Air leaves a space probe on ascent through an 8 mm hole in its 3 mm end wall. Cover that hole so that the air escapes downward and no light shines straight in.

Datum: the hole's centre on the wall's outer face.
- Two M3 threads in the frame behind the wall, 7 mm deep, lie 11 mm below the centre and 11 mm to each side. The screws there also hold the wall, and must still do so.
- A foil blanket hangs with its outer face 6 mm off the wall. Its opening is 34 mm wide, reaches 8 mm above the centre and is open at the bottom.
- A clamp passes below, from 25.8 mm under the centre. Between its ends stand two screw heads, which reach up to 25 mm under the centre.

Launch vibration is the only load. Three a year.

A block of 32 x 30 mm fills the blanket's opening with 1 mm to spare at the sides and top. It ends 23 mm below the hole's centre, 2.8 mm above the clamp and 2 mm above the screw heads.

A duct in its back, 10 mm wide and 4 deep, runs from the hole out through the lower edge. Its 40 mm² is four fifths of the hole's area. The lower edge lies 19 mm below the hole, so a ray slipping up the duct is too flat to pass the 3 mm wall.

The wall's own two screws hold the cover, so the wall needs no new holes. Their heads sit 5.5 mm deep, which leaves 3.5 mm under them; M3 x 12 screws then reach 5.5 mm into the frame.

The block is 9 mm thick and stands 3 mm proud of the foil. There is a shallow dish in its front. It is milled from 6061-T6 from both sides, anodised and dyed gold.

The model, in build123d:

```python
"""Vent cover. A baffle over the vent: the air leaves downward, and no light shines straight in.

The origin lies on the wall's outer face, 8 mm below the hole's centre; y points up, and z out of the wall.
"""

from build123d import *

CLEAR = {2: 2.4, 2.5: 2.9, 3: 3.4, 4: 4.5, 5: 5.5}
BUTTON_SEAT = 6.5  # counterbore for an M3 button head
PLATE_T = 8
RING_H = 9
SPLIT_Z = PLATE_T + RING_H
DECK_Z = SPLIT_Z + RING_H
VENT_COVER = (32, 30, 9)
VENT_Z = 42
DECK_T = 8
RIM_H = 10
POCKET_R = 6
FLOOR_Z = DECK_Z + DECK_T
LOW_ROW = FLOOR_Z + RIM_H / 2
END_SCREW = 11
DOWN = (0, 0, -1)
ON_FLOOR = (Align.CENTER, Align.CENTER, Align.MIN)


def pockets(places, radius=POCKET_R):
    with BuildSketch() as plan:
        for at, size in places:
            with Locations(at):
                RectangleRounded(*size, radius)
    return plan.sketch


def flat(points, z, along=DOWN):
    """Holes (mouth, direction) that start at one height."""
    return [((x, y, z), along) for x, y in points]


def drill(holes, d, depth):
    with Locations(*[Plane(at, z_dir=along) for at, along in holes]):
        Cylinder(d / 2, depth, align=ON_FLOOR, mode=Mode.SUBTRACT)


CAP_HOLES = [(-END_SCREW, 0), (END_SCREW, 0)]
VENT_HOLES, VENT_SEAT = [(x, LOW_ROW - VENT_Z) for x, _ in CAP_HOLES], 5.5
VENT_DUCT, VENT_DUCT_DEEP, VENT_DISH, VENT_DISH_DEEP = ((0, -6), (10, 38)), 4, ((0, 0), (13, 22)), 1.5

w, h, t = VENT_COVER
with BuildPart() as cover:
    extrude(pockets([((0, 0), (w, h))], 2), amount=t)
    extrude(pockets([VENT_DUCT], 3.5), amount=VENT_DUCT_DEEP, mode=Mode.SUBTRACT)
    with BuildSketch(Plane.XY.offset(t)):
        add(pockets([VENT_DISH], 3.5))
    extrude(amount=-VENT_DISH_DEEP, mode=Mode.SUBTRACT)
    drill(flat(VENT_HOLES, t), CLEAR[3], t)
    drill(flat(VENT_HOLES, t), BUTTON_SEAT, VENT_SEAT)

result = cover.part
```
